The operator's camera on our drone sits in a small tilting housing that is open at the rear. Close it, and keep the camera module pushed forward in its seat.

Measure from the tilt axis, y to the rear and z up. The housing is 41 mm square outside and 37 mm inside, centred at z -5, and ends at y 12. It has two bosses for 2.9 mm tapping screws, at x -15, z 10 and at x 15, z -20. The module is 19 mm square, also centred at z -5, with its rear face at y 0. A 2.5 mm lead comes straight out of the middle of that face.

Loads are only the module's 10 g under rotor vibration. The housing hangs outdoors in spray. We build 100 a year.

The module's rear face lies 12 mm inside the opening, so a flat cover alone would leave it loose. I add two fingers to the cover, each 2 mm thick, 14 mm high and 10 mm long. They stand at x ±7, near its edges, and leave 12 mm between them for the lead.

Fingers of the full 12 mm would only touch the module and not push it. Sintered parts vary by about 0.3 mm, so the module might rattle, or the fingers might hold the cover off the housing. Mine therefore end 2 mm short of it. A 3 mm pad of soft closed-cell foam, 19 mm square with a hole for the lead, goes on the module's rear face, and the fingers squeeze it to 2 mm. With 0.3 mm lost, it is still squeezed by 0.7 mm.

The cover is a 2 mm plate, 41 mm square with 2.5 mm corners, flush with the housing. Two 3.2 mm holes take the screws on opposite corners, and a 4 mm hole lets the lead out in line with the module. Left open, the 0.75 mm gap round the lead and the plate's joint would let spray in, and we don't know that the module stands it. So at assembly the gap is filled with neutral-cure silicone, and the plate is bedded in the same along its rim and on the ends of both bosses, since the screw holes lie inside the rim. The lens, too, leaves a gap of 0.1 mm all round in the front of the housing. I ask the housing's designer for a ring of the same silicone round the root of the lens before the module goes in. The closed housing can still sweat, so the module must stand damp by itself.

Sintered nylon makes plate and fingers in one piece without a tool. The fingers are short enough to be stiff, and the foam's push, a few newtons at most, and the load of a 10 g module are negligible.

CAD program (CadQuery, mm):

```python
"""Pilot back. Its two fingers press a foam pad onto the rear face of the camera module."""

import cadquery as cq

PILOT_W = 41
PILOT_DROP = 5
PILOT_L = 24
PILOT_WALL = 2
PILOT_SCREWS = [(-15, 15), (15, -15)]
PILOT_PAD_SET = 2  # the 3 mm foam pad on the module, as squeezed

result = (
    cq.Workplane("XZ", origin=(0, PILOT_L / 2, -PILOT_DROP))
    .rect(PILOT_W, PILOT_W)
    .extrude(-PILOT_WALL)
    .edges("|Y")
    .fillet(2.5)
    .pushPoints([(-7, 0), (7, 0)])
    .rect(2, 14)
    .extrude(PILOT_L / 2 - PILOT_PAD_SET)
    .pushPoints(PILOT_SCREWS)
    .hole(3.2)
    .pushPoints([(0, 0)])
    .hole(4)  # for the lead, filled with silicone at assembly
)
```
